The jig grinder's head slides down its column until it lands on two stop nuts, which the operator sets on an upright M8 rod. Design the bracket that holds this rod's foot on the column.

Measure from the column's flat, vertical front and from the face on which the lower nut bears:
- Rod axis: 80 mm in front of the column; the rod reaches 26 mm below the nut's face. The nut is 28 mm in diameter.
- At its lowest, the head's slide comes 12 mm below the nut's face, everywhere beyond 57 mm from the column. Only a central slot in it, 34 mm wide and ending 100 mm from the column, leaves room for you.
- The table is 226 mm below the nut's face. Keep 180 mm above it free.

Worst load: the head's 145 kg with the chain slack, 1,420 N. Grinding dust, 20 °C. 120 a year.

The head's weight hangs 80 mm out from the column, so the bracket is a short cantilever: an arm with a wide foot, sand-cast in grey iron GJL-300 and painted. 

The arm is 31 mm wide and ends 96 mm from the column. It therefore enters the head's slot with at least 1.5 mm at each side and 4 mm in front. It is 36 mm deep, which leaves 190 mm above the table. Where it meets the foot, the stress is 1,420 x 58 / (30 x 36² / 6) = 13 MPa, low for this iron.

The rod screws into a through thread in the arm and holds by 26 mm of it. The foot is 96 mm wide and takes two M8 screws at mid-height. Tipping about the lower edge pulls each with 1,420 x 80 / 18 / 2 = 3,160 N.

The sides have 2° of draft; top and back are milled.

The part in build123d (millimetres):

```python
"""Head stop bracket.

The origin is on the floor under the main spindle; y points back to the column, and z up.
The column's front is at y = 318, and the face under the lower nut at z = 1186.
"""

import math
from typing import NamedTuple
from build123d import *

X, Y, Z = Vector(1, 0, 0), Vector(0, 1, 0), Vector(0, 0, 1)
ADD, CUT, KEEP = Mode.ADD, Mode.SUBTRACT, Mode.INTERSECT
DRAFT = 1.2
THROAT = 318
STOP_BRACKET_Z, STOP_ROD_AT = (1150, 1186), (0, 238)
HERE = Location()


def grid(xs, ys, zs):
    return [Vector(x, y, z) for x in xs for y in ys for z in zs]


def both(a):
    return (-a, a)


def left(spot):
    return (-spot[0], *spot[1:])


def mirrored(half):
    """Corners of the right half, and of their mirror image."""
    return half + [left(p) for p in reversed(half)]


def along(at, way):
    """A place whose z points that way."""
    return Location(Plane(origin=at, z_dir=way))


class Screws(NamedTuple):
    """A set of like screws: where their heads bear (z out of the work), what they clamp, and how deep the heads are sunk."""
    standard: str
    d: float
    length: float
    seats: list
    grip: float
    sunk: float = 0


def seats(points, out):
    return [along(p, out) for p in points]


CAP = "ISO4762"
PAN = "ISO7045"
HEADS = {CAP: {3: 5.5, 4: 7, 5: 8.5, 6: 10, 8: 13, 10: 16, 12: 18, 16: 24}, PAN: {2: 4, 3: 5.6, 4: 8, 5: 9.5}}
CLEARANCE = {2: 2.4, 3: 3.4, 4: 4.5, 5: 5.5, 6: 6.6, 8: 9, 10: 11, 12: 13.5, 16: 17.5}
STOP_BRACKET_SCREWS = Screws(CAP, 8, 25, seats(grid(both(34), [THROAT - 12], [1168]), -Y), 12, 20)


def outline(points):
    """A sketch through corners (u, v) or (u, v, radius); a negative radius is a chamfer."""
    with BuildSketch() as sketch:
        Polygon(*[p[:2] for p in points], align=None)
        for u, v, r in (p for p in points if len(p) > 2 and p[2]):
            (fillet if r > 0 else chamfer)(sketch.vertices().sort_by_distance((u, v, 0))[0], abs(r))
    return sketch.sketch


def oblong(us, vs, r=0):
    return [(us[0], vs[0], r), (us[1], vs[0], r), (us[1], vs[1], r), (us[0], vs[1], r)]


def across(axis, at):
    return Pos(axis * at) * Location(Plane.YZ if axis is X else Plane.XZ if axis is Y else Plane.XY)


def prism(points, axis, span, mode=ADD):
    """An outline extruded along X (corners y, z), Y (x, z) or Z (x, y)."""
    return extrude(across(axis, min(span)) * outline(points), abs(span[1] - span[0]), dir=axis, mode=mode)


def block(xs, ys, zs, mode=ADD, r=0):
    return prism(oblong(xs, ys, r), Z, zs, mode)


def rod(d, at, way, length, mode=ADD):
    add(Solid.make_cylinder(d / 2, length, Plane(origin=at, z_dir=way)), mode=mode)


def disc(d, zs, at=(0, 0), mode=ADD):
    rod(d, (*at, zs[0]), Z, zs[1] - zs[0], mode)


def bore(d, zs, at=(0, 0)):
    disc(d, zs, at, CUT)


def counterbore_d(screws):
    return HEADS[screws.standard][screws.d] + 1


def clearance(screws, *places):
    """Through holes and counterbores of a set of screws."""
    planes = [Plane(place * seat) for place in places or [HERE] for seat in screws.seats]
    add([Solid.make_cylinder(CLEARANCE[screws.d] / 2, screws.grip + 1, p.offset(-screws.grip - 0.5)) for p in planes], mode=CUT)
    if screws.sunk:
        add([Solid.make_cylinder(counterbore_d(screws) / 2, screws.sunk, p) for p in planes], mode=CUT)


def drafted(points, axis, parting, *ends, mode=ADD, draft=DRAFT, edge=0):
    """An outline at the parting that narrows toward each end, where its edge may be rounded."""
    face = (across(axis, parting) * outline(points)).face()
    with BuildPart() as part:
        for end in ends:
            way = axis * math.copysign(1, end - parting)
            extrude(face if face.normal_at().dot(way) > 0 else -face, abs(end - parting), dir=way, taper=draft)
            if edge:
                fillet(part.faces().sort_by(Axis((0, 0, 0), way))[-1].edges(), edge)
    add(part.part, mode=mode)


def head_stop_bracket_casting():
    with BuildPart() as part:
        drafted(mirrored([(15.5, 222, 14), (15.5, THROAT - 22, 8), (48, THROAT - 16, 6), (48, THROAT + 3)]), Z, sum(STOP_BRACKET_Z) / 2, STOP_BRACKET_Z[0], STOP_BRACKET_Z[1] + 2, draft=2)
    return part.part


with BuildPart() as part:
    add(head_stop_bracket_casting())
    block(both(50), (200, THROAT), STOP_BRACKET_Z, KEEP)
    bore(8, STOP_BRACKET_Z, STOP_ROD_AT)
    clearance(STOP_BRACKET_SCREWS)

result = part.part
```
